In a wheel drive, a ring of magnets must be carried on the motor's shaft, concentric with it, at up to 1750 rpm and 6 N m. Measured back from a 17 mm shoulder on the shaft, the shaft's seat is 15.03 mm in diameter and 32 mm long, with a key 5 mm wide and 14 mm long centred at 15 mm and standing 2 mm proud, while the magnet ring has a 51 mm bore and must lie between 1.5 and 28.5 mm. The drive is sealed and dry inside, its mass is unsprung, and 200 of these carriers are needed a year.

The part fills the space between a 15 mm shaft and a 51 mm ring, and its mass rides unsprung. In aluminium 6061 it weighs about 145 g; in steel it would be nearly three times that.

It is turned. The 15 mm bore and the 50.97 mm magnet seat are cut in one chucking, so the magnets run true to the shaft. The bore is pressed onto the 15.03 mm seat, up to the shoulder. The ring is bonded on with 0.03 mm of play for the adhesive, and a 54 mm collar, 1.5 mm thick, stops it in the right place.

A keyway 5 mm wide and 2.3 mm deep is broached right through. At 6 N m the key pushes with 6 / 0.0075 = 800 N on about 9 x 2 mm of its straight flank. That is 44 MPa, which the aluminium bears easily.

CAD program (build123d, mm):

```python
"""Rotor hub. The shaft's 17 mm shoulder lies at z = 95; distances back from it run toward lower z."""

from build123d import *

BIG = 2000


def slab(x=(-BIG, BIG), y=(-BIG, BIG), z=(-BIG, BIG)):
    """A block between the given limits."""
    (x0, x1), (y0, y1), (z0, z1) = sorted(x), sorted(y), sorted(z)
    return Solid.make_box(x1 - x0, y1 - y0, z1 - z0, Plane((x0, y0, z0)))


def profile(*points):
    """Half of a turned piece in the XZ plane: (diameter, z), or (diameter, z, chamfer)."""
    corners = [Vector(p[0] / 2, p[1]) for p in points]
    outline = []
    for k, (corner, point) in enumerate(zip(corners, points)):
        beside = (corners[k - 1], corners[(k + 1) % len(corners)])
        outline += [corner + (other - corner).normalized() * point[2] for other in beside] if len(point) > 2 else [corner]
    return Plane.XZ * Face(Wire.make_polygon(outline))


HUB_KEY = (5, 25, 3, 2.3)
MOTOR_BEARINGS = (55, 98)
STACK_Z = (68.5, 91.5)

low, top = STACK_Z[0] - 2, STACK_Z[1] + 2
with BuildPart() as hub:
    revolve(profile((15, low), (50.97, low, 0.5), (50.97, top), (54, top), (54, MOTOR_BEARINGS[1] - 3), (15, MOTOR_BEARINGS[1] - 3, 0.5)), Axis.Z)
    add(slab(x=(0, 15 / 2 + HUB_KEY[3]), y=(-HUB_KEY[0] / 2, HUB_KEY[0] / 2)), mode=Mode.SUBTRACT)

result = hub.part
```
